- Carries current from the nub of an AAA cell to a lead outside the holder: 0.4 A running, 1.6 A for an instant at the start.
- Datum: cell axis, mid-holder, nub toward −x, mm.
- Behind it: two ribs at y −1.2 and 2, faces at x −23.7, up to about z 2.4.
- In front: a plastic apron from x −23.4 to −22.4, with an opening 4.7 wide up to z 2.35. The nub must be met inside it, at x −22.8.
- Sides: guides at y ±4.7. Floor at z −7.3.
- Way out: slot in the front wall, x −25.6 to −27, y −4.65 to −3.25, z 0.05 to 2.55.
- The lead's bare strands are twisted on by hand; a rubber sleeve of 1.5 bore then goes over.
- Cell force: up to 6.4 N. Quantity: 20,000 yearly.

Nothing here has to spring, since ribs stand behind the plate, so I choose brass for its conductivity and easy forming. It is pierced, embossed and bent in a progressive die from 0.3 mm strip, and nickel plated so that the contact face stays clean.

The plate is 7.2 mm wide and 6.4 mm high and slides between the guides. A pip, 0.6 mm high and 2.4 mm across its top, reaches into the apron's opening to meet the nub. It stays below the apron's rear face, where a flat cell end would stop.

A tag 2.4 mm wide leaves the plate at the side, turns forward with a 0.4 mm inner radius and passes through the slot. It ends 3.6 mm outside the wall, long enough for the sleeve. A 1 mm hole takes the strands, and the rounded tip starts the sleeve.

The part in OpenSCAD (millimetres):

```openscad
// Plus contact. Drawn in the holder's coordinates.

$fn = 96;
eps = 0.01;

HOLDER_L = 54;
// the plus contact's face, and its pip that reaches into the apron
PLUS_X = -23.4;
PIP_D = 2.4;
PIP_H = 0.6;
PLUS_TAG = [-4.6, 1.3];
PLUS_OUT = 3.6;
TAG_HOLE_OUT = 1.7;
TAG_W = 2.4;
TAG_TIP_R = 0.8;
TAG_HOLE = 1;
CORNER_R = 0.3;
PLUS_T = 0.3;
PLUS_R = 0.4;
PLUS_HALF = 3.6;
PLUS_FROM = -3.5;
PLUS_TO = 2.9;

// A contact's side tag: it leaves the plate whose face is at face_x, bends to way (+1 rearward)
// and runs out through the end wall.
module tag(face_x, way, t, radius, out, y, z) {
    tip = way * (HOLDER_L / 2 + out);
    bend = [face_x + way * (t + radius), y + t + radius];

    intersection() {
        // the bent strip, seen from above
        translate([0, 0, z])
            linear_extrude(TAG_W + 2 * eps, center = true)
                polygon(concat(
                    [[face_x, 0]],
                    [for (a = [0:3.75:90]) bend - (radius + t) * [way * cos(a), sin(a)]],
                    [[tip, y], [tip, y + t]],
                    [for (a = [90:-3.75:0]) bend - radius * [way * cos(a), sin(a)]],
                    [[face_x + way * t, 0]]
                ));

        // its outline from the side, with the rounded tip and the hole
        rotate([90, 0, 0])
            linear_extrude(2 * (abs(y) + 1), center = true)
                difference() {
                    hull() {
                        for (side = [-1, 1])
                            translate([tip - way * TAG_TIP_R, z + side * (TAG_W / 2 - TAG_TIP_R)])
                                circle(TAG_TIP_R);
                        translate([face_x, z])
                            square([2 * eps, TAG_W], center = true);
                    }
                    translate([way * (HOLDER_L / 2 + TAG_HOLE_OUT), z])
                        circle(d = TAG_HOLE);
                }
    }
}

module plate() {
    translate([PLUS_X - PLUS_T, 0, 0])
        rotate([90, 0, 90])
            linear_extrude(PLUS_T)
                offset(r = CORNER_R)
                    offset(delta = -CORNER_R)
                        translate([-PLUS_HALF, PLUS_FROM])
                            square([2 * PLUS_HALF, PLUS_TO - PLUS_FROM]);
}

// The pip's cone, its wide end carried on by below.
module pip(x, below) {
    translate([x - below, 0, 0])
        rotate([0, 90, 0])
            cylinder(h = PIP_H + below, r1 = PIP_D / 2 + PIP_H + below, r2 = PIP_D / 2);
}

difference() {
    union() {
        plate();
        tag(PLUS_X, -1, PLUS_T, PLUS_R, PLUS_OUT, PLUS_TAG[0], PLUS_TAG[1]);
        pip(PLUS_X, 0);
    }
    pip(PLUS_X - PLUS_T, eps);
}
```
